An M6 screw with an 18 mm washer pulls a printed nylon tail fitting and the boom tube inside it against the tailplane's end rib on an unmanned aircraft. From the rib's face to the fitting's outer face is 89.5 mm, and this piece surrounds the screw over that distance so that the joint stays tight for years between -20 and 45 °C. Fitting and boom can be bored to suit, but to no more than 14 mm, to spare the 55 x 2 mm boom; a tightened screw pulls with about 9 kN, and 48 sleeves are needed a year.

Nylon creeps under a tight screw, and the joint would soon be loose. The sleeve takes the clamping force instead, from washer to rib, metal on metal.

Its length is 90 mm, so it stands 0.5 mm proud of the fitting and the washer bears on the sleeve first. It is made of 6061-T6 tube, 12 mm across with a 2.8 mm wall. The 6.4 mm bore passes an M6 screw. The section is 81 mm², and 9 kN presses it with 111 MPa, less than half of what the alloy stands. At 12 mm it also keeps within the hole allowed in the boom. Tube is not stocked with that wall, so the sleeve is sawn a little long from 12 x 3 mm tube, and its 6 mm bore is drilled out to 6.4 mm on a lathe. Both ends are faced square there, to 90 mm, because a rough sawn end would bed down under the screw and slacken it. Bonded into the boom and the fitting, it also ties the two together across the joint.

CAD program (CadQuery, mm):

```python
"""Tail sleeve."""

import cadquery as cq

BOOM_X = 610
HARD_RIB_T = 10
BOOM_D = 55
TAIL_LUGS = (-547, 0, 547)
TAIL_X = TAIL_LUGS[-1] + HARD_RIB_T / 2
SLEEVE_OD = BOOM_D + 7
TAIL_SLEEVE = (12, 2.8, BOOM_X + SLEEVE_OD / 2 + 1 - TAIL_X)  # across, wall, length: the tailplane's screws clamp metal, not nylon


def tube(d, wall, length):
    return cq.Workplane("YZ").circle(d / 2).circle(d / 2 - wall).extrude(length)


sleeve = tube(*TAIL_SLEEVE)

result = sleeve
```
